Design the rolling element of a 2 mm high needle thrust bearing. Thirty of them lie radially between two flat steel raceways and pass the whole thrust from one to the other.

Requirements, measured from the roller's own centre, which sits 17.25 mm from the bearing axis:

- Raceways touch it at 1.0 mm either side of its axis; height over the roller 2 mm, 0 to -0.010. They are ground and at least 58 HRC.
- It lies in a pocket 4.91 to 4.99 mm long, with flat ends and 0.25 mm corner radii, and needs at least 0.1 mm of end play.
- The pocket's guide edges are 2.05 to 2.13 mm apart. The roller is pressed in past tabs as little as 1.87 mm apart.
- Peak load 530 N on the most loaded roller; steady load 100 N each, to be shared evenly among the thirty.
- Rolls continuously in gear oil at up to 120 °C.
- Quantity: 15 million a year.

Even sharing is the hard requirement: 100 N squeezes a roller by only about 1.5 µm. The flank is therefore ground, and rollers are sorted into 2 µm diameter groups, one group to a bearing.

The material is 100Cr6, hardened through to about 61 HRC to match the raceways. At 15 million a year the blank is cropped from wire and headed in one blow, which also forms the 0.25 mm corners; through-feed grinding then finishes the flank. The round flank is its own lead-in past the tabs.

Length is 4.8 mm, 0 to -0.18, which leaves at least 0.11 mm of end play. The middle 3.0 mm is straight. From there a shallow arc, aimed 0.005 mm below the flank at the end face, blends into each corner, so no edge digs into the raceway. If the straight part alone took 530 N, contact pressure would be about 2,530 MPa, well under the 4,000 MPa static limit.

CAD program (CadQuery, mm):

```python
"""Needle roller."""

import math

import cadquery as cq

ROLLER_D = 2
ROLLER_L = 4.8
ROLLER_CORNER = 0.25
RELIEF_L = 0.9  # from each end face
RELIEF = 0.005  # the flank falls this far toward the end face, so that no edge bears on the raceway


def roller_section():
    """Section as (r, z): a straight middle, and at each end a relief that blends into the corner."""
    radius, end = ROLLER_D / 2, ROLLER_L / 2
    middle = end - RELIEF_L

    # the relief arc is tangent to the middle, so its centre is level with the middle's end
    relief_r = (RELIEF_L**2 + RELIEF**2) / (2 * RELIEF)
    relief_x = radius - relief_r

    # the corner arc touches the end face and the inside of the relief arc
    reach = relief_r - ROLLER_CORNER
    rise = RELIEF_L - ROLLER_CORNER
    run = math.sqrt(reach**2 - rise**2)
    face_r = relief_x + run
    blend_r = relief_x + run * relief_r / reach
    blend_z = middle + rise * relief_r / reach

    return (
        cq.Workplane("XZ")
        .moveTo(0, -end)
        .lineTo(face_r, -end)
        .tangentArcPoint((blend_r, -blend_z), relative=False)
        .tangentArcPoint((radius, -middle), relative=False)
        .lineTo(radius, middle)
        .tangentArcPoint((blend_r, blend_z), relative=False)
        .tangentArcPoint((face_r, end), relative=False)
        .lineTo(0, end)
        .close()
    )


section = roller_section()
result = section.revolve(360, (0, 0, 0), (0, 1, 0))
```
